- Joins the elbow yoke of a robot's arm to the edge of the upper arm's link, and holds the upper arm's two shells.
- Datum: elbow axis, x across the arm, y up. The part's front face lies 25 mm behind the axis.
- Yoke: flat back, 20 high, centred on the datum; M3 screws at (±13, ±5), 3 mm dowels at (±6, 0).
- Link edge, 6 mm wide: M3 threads at (-7.6, 82.9) and (-15.4, 132.3), dowels at (-9.1, 92.8) and (-13.8, 122.4).
- Shell screws, M3, pass through at (6, 66) and (14, 148).
- It leaves the forearm's shell by a slot 26 wide, centred on x = 0.
- Load: a fore-and-aft moment of at most 6 N m, where the shoulder slips.
- Right and left arms are mirror images.
- Make 600 a year.

All the interfaces lie in one plane, so a flat plate does the job, and the same plate turned over fits the other arm. It is laser cut, then drilled, tapped and reamed in a jig.

The neck decides the thickness. At 16 wide it keeps 5 mm on either side in the slot. In 4 mm sheet its section modulus is 16 × 4² / 6 = 43 mm³, so 6 N m gives 140 MPa. S355 leaves a factor of 2.5.

The foot widens to 35 for the four M3 threads and two press-fit dowels of the yoke. Above the slot the blade follows the leaning link and has two lobes for the shell screws. At the link the screws have 3.6 holes and the dowels 3.1, so the dowels set the position and take the shear, while the small screws only clamp.

Zinc plating protects it, with masking where the fits need it.

CAD program (CadQuery, mm):

```python
"""Elbow stay. Joins the elbow's yoke to the upper link's edge, and carries the upper arm's shells."""

import math
import cadquery as cq

SIDES = (1, -1)


def grid(dx, dy, x=0, y=0):
    """The corners of a rectangle, or the two ends of a line."""
    return sorted({(x + i * dx / 2, y + j * dy / 2) for i in SIDES for j in SIDES})


PRESS = 0.01
HUB_DOWEL = (3, 8)
SHOULDER_DIP = 20
SHOULDER_X = 152
SHOULDER_Z = 1090
SHAFT_FACE = 12
ELBOW_X = 178
ELBOW_Z = 892
UPPER_LINK_T = 6
UPPER_LINK_END = (-6, 73)
ELBOW_YOKE_W = 20
ELBOW_YOKE_HOLES = grid(26, 10)
ELBOW_YOKE_DOWELS = grid(12, 0)
STAY_T = 4
STAY_NECK = 16
STAY_FOOT = 35
STAY_SCREWS = (10, 60)
STAY_DOWELS = (20, 50)
UPPER_ARM_SCREWS = [(184, 958), (192, 1040)]


def shifted(points, dx=0, dy=0):
    return [(x + dx, y + dy) for x, y in points]


def outline(corners):
    """A closed wire through corners (x, y, radius)."""
    spots, ends = [cq.Vector(x, y) for x, y, r in corners], []
    for k, (x, y, r) in enumerate(corners):
        here = spots[k]
        back, on = (spots[k - 1] - here).normalized(), (spots[(k + 1) % len(spots)] - here).normalized()
        length = r / math.tan(back.getAngle(on) / 2)
        ends.append((here + back * length, here + on * length))
    wire = cq.Workplane("XY").moveTo(ends[-1][1].x, ends[-1][1].y)
    for start, end in ends:
        wire = wire.lineTo(start.x, start.y).tangentArcPoint((end.x, end.y), relative=False)
    return wire.close()


LINK_BEND_X = 157
# The link's middle leaves the shoulder's axis square to it, and runs down the side of the chest to the bend
dip = math.radians(SHOULDER_DIP)
reach = SHAFT_FACE + UPPER_LINK_T / 2
link_x = SHOULDER_X + reach * math.cos(dip)
link_z = SHOULDER_Z - reach * math.sin(dip)
LINK_BEND_Z = link_z - (link_x - LINK_BEND_X) / math.tan(dip)


def along_link(distances):
    """Places on the middle of the upper link's edge, as x and height from the elbow."""
    end = cq.Vector(*UPPER_LINK_END)
    bend = cq.Vector(LINK_BEND_X - ELBOW_X, LINK_BEND_Z - ELBOW_Z)
    way = (bend - end).normalized()
    return [(end + way * s).toTuple()[:2] for s in distances]


foot, neck, half = STAY_FOOT / 2, STAY_NECK / 2, ELBOW_YOKE_W / 2
blade = [(neck, 48, 20), (14, 66, 10), (0, 95, 30), (0, 122, 20), (23, 146, 5), (15, 158, 5), (-22, 137, 6), (-13, 76, 20), (-neck, 56, 20)]

result = (
    outline([(foot, -half, 4), (foot, half, 4), (neck, half + 1, 4), *blade, (-neck, half + 1, 4), (-foot, half, 4), (-foot, -half, 4)])
    .extrude(STAY_T)
    .faces(">Z").workplane(origin=(0, 0, 0))
    .pushPoints(ELBOW_YOKE_HOLES).hole(3)
    .pushPoints(ELBOW_YOKE_DOWELS).hole(HUB_DOWEL[0] - PRESS)
    .pushPoints(along_link(STAY_DOWELS)).hole(HUB_DOWEL[0] + 0.1)
    .pushPoints(along_link(STAY_SCREWS) + shifted(UPPER_ARM_SCREWS, -ELBOW_X, -ELBOW_Z)).hole(3.6)
)
```
